We need a permanent, leakproof connection point on the cooling shell of a furnace instrument. The shell is a 304 stainless tube, 90 mm outside with a 2 mm wall, and has a radial hole of 8 mm at each point. A removable hose fitting screws in from outside. It has a hexagon 10 across flats that seats on your outer face. Below that comes a 6.5 neck, 2.2 long, with a 6.5 × 1.5 O-ring, then M8 × 1 thread to 10.5 below the face. Its bore is 4.

Water passes at up to 3 L/min and 6 bar. The hose may tug sideways with 50 N, 47 mm beyond your face. Surroundings reach 180 °C. Make 2,000 a year.

The socket has to become one with the shell, so it is turned from the same 304 and TIG welded on. A 7.9 spigot, 2 mm long, centres it in the 8 mm hole and ends flush with the inner wall. The foot flares to 13 mm with a 0.5 mm edge for the fillet weld. On the 90 mm curve its flat underside stands off by up to 0.5 mm at the sides, and the weld closes that.

The port is 8.8 across with a 30° lead-in, so the O-ring enters uncut and is squeezed 23%. The port is 12.5 deep, 2 more than the fitting needs. With drill run-on and a solid root this makes 18 mm of length. The 5 mm bore doesn't throttle the fitting.

An 11 mm outside leaves 1.5 mm of wall beside the thread. The price is a rim of at most 0.5 mm under the hexagon, so the fitting must be tightened gently.

The model, in FreeCAD:

```python
"""Water socket. Its flared foot is welded to the shell.

z = 0 is the foot's underside; the fitting's hexagon seats on the outer face at z = SOCKET_L.
"""

from math import radians, tan

import FreeCAD as App
import Part
from FreeCAD import Vector

EDGE = 0.5  # height of the foot's edge
SLIP = 0.1  # the spigot's play in the shell's hole, on the diameter
GLAND = 1.15
GLAND_W = 2.2
LEAD_L = 0.7
LEAD_ANGLE = 30
SHELL_WALL = 2
PORT_D = 8
SOCKET_D, SOCKET_L, SOCKET_BORE, SOCKET_FOOT = 11, 18, 5, 13
BARB_M = 8
BARB_PITCH = 1
BARB_NECK = 6.5
BARB_TAP = 12.5


def section(*corners):
    """Half section of a round piece: corners are (diameter, z)."""
    points = [Vector(d / 2, 0, z) for d, z in corners]
    return Part.Face(Part.makePolygon(points + points[:1]))


def mouth(d, z, way=1):
    """The corners of an O-ring's port from its face at z inward: lead-in and bore. It opens toward +Z (way 1) or -Z."""
    return [(d + 2 * LEAD_L * tan(radians(LEAD_ANGLE)), z), (d, z - way * LEAD_L), (d, z - way * GLAND_W)]


spigot, floor = PORT_D - SLIP, SOCKET_L - BARB_TAP
half = section((SOCKET_BORE, -SHELL_WALL), (spigot, -SHELL_WALL), (spigot, 0), (SOCKET_FOOT, 0), (SOCKET_FOOT, EDGE), (SOCKET_D, 2),
               (SOCKET_D, SOCKET_L - 0.2), (SOCKET_D - 2 * 0.2, SOCKET_L), *mouth(BARB_NECK + 2 * GLAND, SOCKET_L),
               (BARB_M, SOCKET_L - GLAND_W), (BARB_M, floor),
               (BARB_M - BARB_PITCH, floor), (BARB_M - BARB_PITCH, floor - 2), (SOCKET_BORE, floor - 2))

result = half.revolve(Vector(0, 0, 0), Vector(0, 0, 1), 360)
Part.show(result)
```
